Two upright posts carry the roller bridge of a rubbing machine, which is raised by hand and clamped; at two per machine, 24 are needed a year. From the post's foot, which stands in a 25 mm recess and is held by an M8 screw reaching 15 mm into it, the bridge's block is 130 mm high, has a finished bore of 24.97 mm, and slides with its underside between 145 and 261 mm; a 25 mm clamp collar sits below it, and a cap held by an M8 screw ends its travel. The bridge weighs about 11 kg, rubbing drags it sideways with 15 N shared by both posts, and the edge of a moving table passes 17.5 mm from the post's axis.

The block must slide freely and yet stand upright once clamped, so diameter and surface matter more than strength.

I turn the post from C45, grind it to 24.9 mm h6 and hard chrome it 0.015 mm thick. That makes 24.93 mm, and leaves 0.04 mm of play in the block at nominal sizes. The chrome resists scoring by the clamps.

The length is 261 + 130 = 391 mm, so the cap meets the block exactly at the top of its travel.

With the block at the top of its travel, its middle is 326 mm up. There half the drag alone bends a post by 7.5 x 326³ / (3 x 206,000 x 18,870) = 0.022 mm. The table's edge clears it by 5 mm.

Both ends have the same M8 thread, 18 mm deep, and a 1 mm chamfer, so the post can stand either way up.

The model, in OpenSCAD:

```openscad
// Post.

$fn = 96;

M8_PITCH = 1.25;
M8_TAP_DRILL = 6.8;
DRILL_POINT = 118;
POST_D = 24.9;
POST_L = 391;
POST_TAP_D = 8;
POST_TAP_DEPTH = 18;
SHAFT_CHAMFER = 1;
eps = 0.01;

function drill_point(d) = d / 2 / tan(DRILL_POINT / 2);

// A cylinder on z = 0 with both end edges chamfered.
module shaft(d, l, c) {
    r = d / 2;
    rotate_extrude()
        polygon([[0, 0], [r - c, 0], [r, c], [r, l - c], [r - c, l], [0, l]]);
}

// Cuts down from z = 0. Threads stand at their major diameter.
module tapped(size, tap_drill, pitch, tap_depth) {
    top = size / 2;
    r = tap_drill / 2;
    depth = tap_depth + 3 * pitch;
    rotate_extrude()
        polygon([
            [0, eps], [top, eps], [top, -tap_depth], [r, -tap_depth],
            [r, -depth], [0, -depth - drill_point(tap_drill)]
        ]);
}

module post_tap() {
    tapped(POST_TAP_D, M8_TAP_DRILL, M8_PITCH, POST_TAP_DEPTH);
}

difference() {
    shaft(POST_D, POST_L, SHAFT_CHAMFER);

    // foot
    mirror([0, 0, 1]) post_tap();

    // cap
    translate([0, 0, POST_L]) post_tap();
}
```
